- Purpose: lower half of a plug housing for a data cable; locates the contact card and closes against the upper half without radio gaps.
- Datum (mm): nose tip x=0, centreline y=0, nose underside z=0. Nose 18.35 wide (±0.1), to x=52.4; behind it, down to z=-1.6.
- Host connector: clear space 18.2 wide to x=7.1, z=0.7–5.25.
- Card: 16.4 x 1.0, underside z=2.25, ends x=28; side notches 2.2 long, 1.0 deep at x=24. Push 60 N rearward.
- Cage flaps, 0.25 thick, catch at x=33.8: 62.5 N on this half.
- Latch arms, 0.35 thick, outer faces y=±9.125, z=2.25–6.25, rear ends x=62.5; must stop after 2 mm, at 30 N. Their front tips, from x=29.2, z=3.4–5.1, are cams with crests at x=31.8; behind these the arms dip 1.0 inward, as far as x=41.5.
- Return springs, 1.6 across, x=46–54, y=±6.6, z=6.075: lie in the upper half, kept in from below.
- Cable axis z=4.25: shield 7.6 across; flange 11.4 x 9.5, x=61–64.5; behind it a boot 8.6 across.
- Upper half: ledges at z=6.2 ahead of x=7.2; M2 threads at x=58, y=±5.8. Seam at z=7.2 as far as x=29, at z=4.25 behind; there a lip 0.65 thick laps inside this half down to z=3.35, as far as x=55.
- 200,000 yearly.

This is a tray in hot-chamber zinc, nickel plated. All its pockets open upward, so the die needs no slides, and the screw holes with their countersinks are cored.

The connector's space leaves no room for side walls ahead of x = 7.3, so a chin runs forward below it, 13.6 wide and 0.7 thick, with a bevelled lead-in. Each side wall ends in a hook that lies 0.04 tight on the upper half's ledge. It holds the nose shut where the walls are too thin for a screw.

Keys 2.0 long fill the card's notches with 0.1 of play at each end. They take the push on flat faces 0.4 wide: 60 / (2 x 0.4 x 0.95) = 79 MPa.

The grooves for the latch's arms end at x = 64.5, which stops them after 2 mm. Bearing there is 30 / (2 x 1.05 x 0.35) = 41 MPa. The shoulders at x = 33.8 have their outer edges broken by 0.35, so that a lifted flap slips over them.

The part in CadQuery (millimetres):

```python
"""Bottom shell."""

import cadquery as cq
from math import radians, tan

width, height, nose = 18.35, 8.5, 52.4
stop = 4.2
shoulder, axis_z = stop + 29.6, height / 2
mouth = 7.3
lip_z = 6.2
chin_x, chin_w, chin_t = 1.5, 13.6, 0.7
card_z = 2.25
card_w = 16.4
card_t = 1
length, belly, hump, deck = 67, -1.5, 11.2, 10
belly_x, ramp_end, hump_end, edge_r, rear_r = 53.4, 54, 62.5, 0.3, 1
screw_x = 58
screw_y = 5.8
head_d = 4.5
outer_draft, inner_draft = 0.5, 2
corner_r, play, gap = 0.4, 0.15, 0.1
floor = 0.9
seam_z = 7.2
hook_x = 6.2
hook_bite = 0.04
swing, flare, bulkhead_t, track_room = 0.25, 0.25, 1.2, 0.3
break_d, break_l, chin_bevel = 0.35, 1.2, (1, 0.45)
card_end, notch_x, notch_l, notch_d = 28, 24, 2.2, 1
room_y, neck_x, neck_y, lap_t = 6.2, 42.5, 4.7, 0.65
saddle_x, saddle_d, saddle_rib, pinch_h, pinch_angle = 55.5, 7.2, 1.2, 1.5, 25
groove_x, groove_y, groove_h = (61, 64.5), 6.4, 4.85
screw_hole = (2.6, 2.3)
card_top, wall_y, ledge_y, hook_z = card_z + card_t, card_w / 2 + gap, card_w / 2 - notch_d, lip_z - hook_bite
sheet, stroke = 0.35, 2
arm_y, arm_z, finger_z = (width - gap) / 2, (2.25, 6.25), (3.4, 5.1)
finger_x = 29.2
crest_x = 31.8
joggle_x = 38.8
dip = 1
cam_angle = 20
heel_x = 62.5
block_z = 3.5
bridge_z = height + 3.4
tip_angle = 5  # the cam's tip turns in below the shell's side, and leads into the cage
lug_x = (44, 46)
cam_run = dip / tan(radians(cam_angle))
tip_drop = (crest_x - finger_x) * tan(radians(tip_angle))
groove_floor = arm_y - sheet - gap
pocket_floor, land_y = groove_floor - dip, groove_floor - tip_drop
spring_d = 1.6
spring_l = 8
spring_y, spring_z, seat_x, keeper_w = 6.6, arm_z[1] - sheet / 2, lug_x[1] + spring_l, 1.2
boot_d = 8.6
tape_d = saddle_d + 0.4


def prism(plane, points, start, end):
    """A polygon on the plane, drawn out between two offsets."""
    return cq.Workplane(plane).workplane(offset=start).polyline(points).close().extrude(end - start)


def sideways(points, y0=-width, y1=width):
    """A side outline (x, z), from y0 to y1."""
    return prism("XZ", points, -y1, -y0)


def lengthways(y, z0, z1, draft, x0, x1):
    """A bar from x0 to x1, y to each side at z0, that widens upward by the draft."""
    top = y + (z1 - z0) * tan(radians(draft))
    return prism("YZ", [(-y, z0), (y, z0), (top, z1), (-top, z1)], x0, x1)


def drafted(xs, ys, z0, z1, r=0, end_r=0, draft=inner_draft):
    """A rib or pocket that narrows from z0 to its end at z1."""
    body = (
        cq.Workplane("XY", origin=(sum(xs) / 2, sum(ys) / 2, z0))
        .rect(xs[1] - xs[0], ys[1] - ys[0])
        .extrude(z1 - z0, taper=draft)
    )
    if r:
        body = body.edges().filter(lambda e: e.BoundingBox().zlen > 0.01).fillet(r)
    if end_r:
        body = body.faces(">Z" if z1 > z0 else "<Z").edges().fillet(end_r)
    return body


def pocket(xs, ys, z):
    """A drafted pocket in a shell's parting face, by its sizes at its end at z."""
    more = abs(z - axis_z) * tan(radians(inner_draft))
    return drafted((xs[0] - more, xs[1] + more), (ys[0] - more, ys[1] + more), axis_z, z)


def rod(d, x0, x1):
    """A cylinder on the cable's axis."""
    return cq.Workplane("YZ", origin=(x0, 0, axis_z)).circle(d / 2).extrude(x1 - x0)


def both(shape):
    return shape.mirror("XZ", union=True)


def span(y):
    return -y, y


def envelope():
    """The outside of the closed shells, at its nominal width along the top of the slider's arms."""
    rear_lean = (deck - belly) * tan(radians(2 * outer_draft))
    return (
        sideways([(0, 0), (nose, 0), (belly_x, belly), (length - rear_lean, belly), (length, deck), (hump_end, deck),
                  (hump_end - gap, hump), (ramp_end, hump), (nose, height), (0, height)])
        .faces("<Z").edges(">X").fillet(rear_r)
        .edges("|Y").filter(lambda e: nose - 1 <= e.Center().x <= ramp_end + 1).fillet(2 * edge_r)
        .intersect(lengthways(width / 2 - (arm_z[1] + 2) * tan(radians(outer_draft)), -2, bridge_z, outer_draft, -1, length + 1))
        .edges().filter(lambda e: abs(e.Center().y) > arm_y - play and 1 < e.Center().x < hump_end - 1).fillet(edge_r)
    )


def rooms(seat, z, seam, more=0):
    """The hollow for card and pairs, from the card's seat and the seam to the roof or floor at z; wider by more behind the card."""
    return [drafted((mouth + bulkhead_t, card_end + 2 * play), span(ledge_y), seat, z, corner_r, edge_r),
            drafted((card_end - 2, neck_x + more), span(room_y + more), seam, z, corner_r, edge_r),
            drafted((neck_x - 2, saddle_x), span(neck_y + more), seam, z, corner_r, edge_r)]


def cable_seats():
    """Two ribs that bite the shield tape, flared so that they pinch none into the seam; the flange's groove; an exit that grips the boot."""
    return [rod(saddle_d, saddle_x - 1, groove_x[0] + 1), rod(tape_d + 2 * gap, saddle_x + saddle_rib, groove_x[0] - saddle_rib),
            drafted((saddle_x - 1, groove_x[0] + 1), span(tape_d / 2 + play), axis_z, axis_z - pinch_h, draft=pinch_angle),
            drafted(groove_x, span(groove_y), axis_z, axis_z - groove_h, corner_r, edge_r), rod(boot_d - gap, groove_x[1] - 1, length + 1)]


def breaks():
    """Side edges that face the cage's flaps are broken, so that a flap which the cam has lifted slips over them."""
    x, y = shoulder, width / 2
    return both(prism("XY", [(x, y - break_d), (x, y + gap), (x - break_l, y + gap)], arm_z[0] - play, arm_z[1] + play))


def screw_holes():
    """Cored clearance holes with their countersinks."""
    sink = head_d + gap
    hole = (
        cq.Workplane("XZ")
        .polyline([(0, belly), (sink / 2, belly), (screw_hole[0] / 2, belly + (sink - screw_hole[0]) / 2),
                   (screw_hole[1] / 2, axis_z), (0, axis_z)])
        .close()
        .revolve(360, (0, 0, 0), (0, 1, 0))
    )
    return both(hole.translate((screw_x, screw_y, 0)))


groove_z, notch_z, wall_end, dip_end = arm_z[0] - play, finger_z[0] - play, finger_x - swing, joggle_x + cam_run + stroke

# tray, with a ramped hook at the front of each side wall
shell = (
    sideways([(mouth + gap, belly), (mouth, hook_z), (hook_x + 2 * swing, hook_z), (hook_x, hook_z + swing), (hook_x, seam_z),
              (wall_end - gap, seam_z), (wall_end, axis_z), (length, axis_z), (length, belly)])
    .intersect(envelope())
    .cut(lengthways(wall_y, card_z, height, inner_draft, 0, shoulder)
         .cut(drafted((card_end + 2 * play, length), span(width), 0, axis_z, draft=1)))
)
for hollow in [*rooms(card_z, floor, axis_z, lap_t + gap), *cable_seats(), breaks()]:
    shell = shell.cut(hollow)
shell = shell.cut(drafted((mouth - 1, mouth + 2), span(ledge_y - track_room), card_z, card_z - track_room))

# chin with its lead-in, keys for the card's notches, and keepers under the springs
shell = (
    shell
    .union(sideways([(chin_x, chin_bevel[1]), (chin_x + chin_bevel[0], 0), (mouth + 0.5, 0), (mouth + 0.5, chin_t), (chin_x, chin_t)],
                    *span(chin_w / 2)))
    .union(both(drafted((notch_x - notch_l / 2 + gap, notch_x + notch_l / 2 - gap), (ledge_y + gap, wall_y + 0.6),
                        card_z, card_top - gap / 2, 0.5)))
    .union(both(drafted((lug_x[1] + 2 * play, seat_x - 2 * play), [spring_y + y for y in span(keeper_w / 2)],
                        axis_z, spring_z - spring_d / 2 - play, corner_r)))
)

# lands that bear the cams' tips; notches for the cams; latch pockets behind the shoulders; arm grooves, which end at the slider's rear stop; slots behind them
for xs, y, z in (((wall_end, shoulder), land_y, notch_z), ((crest_x, shoulder + 1), pocket_floor, notch_z), ((shoulder, dip_end), pocket_floor, groove_z),
                 ((joggle_x, heel_x + stroke), groove_floor, groove_z), ((heel_x, length), pocket_floor, block_z)):
    shell = shell.cut(both(pocket(xs, (y, width), z)))

# the walls' edges lead in between the arms
for xs, y in (((shoulder, dip_end), pocket_floor), ((joggle_x, heel_x + 1), groove_floor)):
    shell = shell.cut(both(drafted(xs, (y - flare, width + 1), axis_z, axis_z - 2 * flare, draft=30)))

shell = shell.cut(screw_holes())

result = shell
```
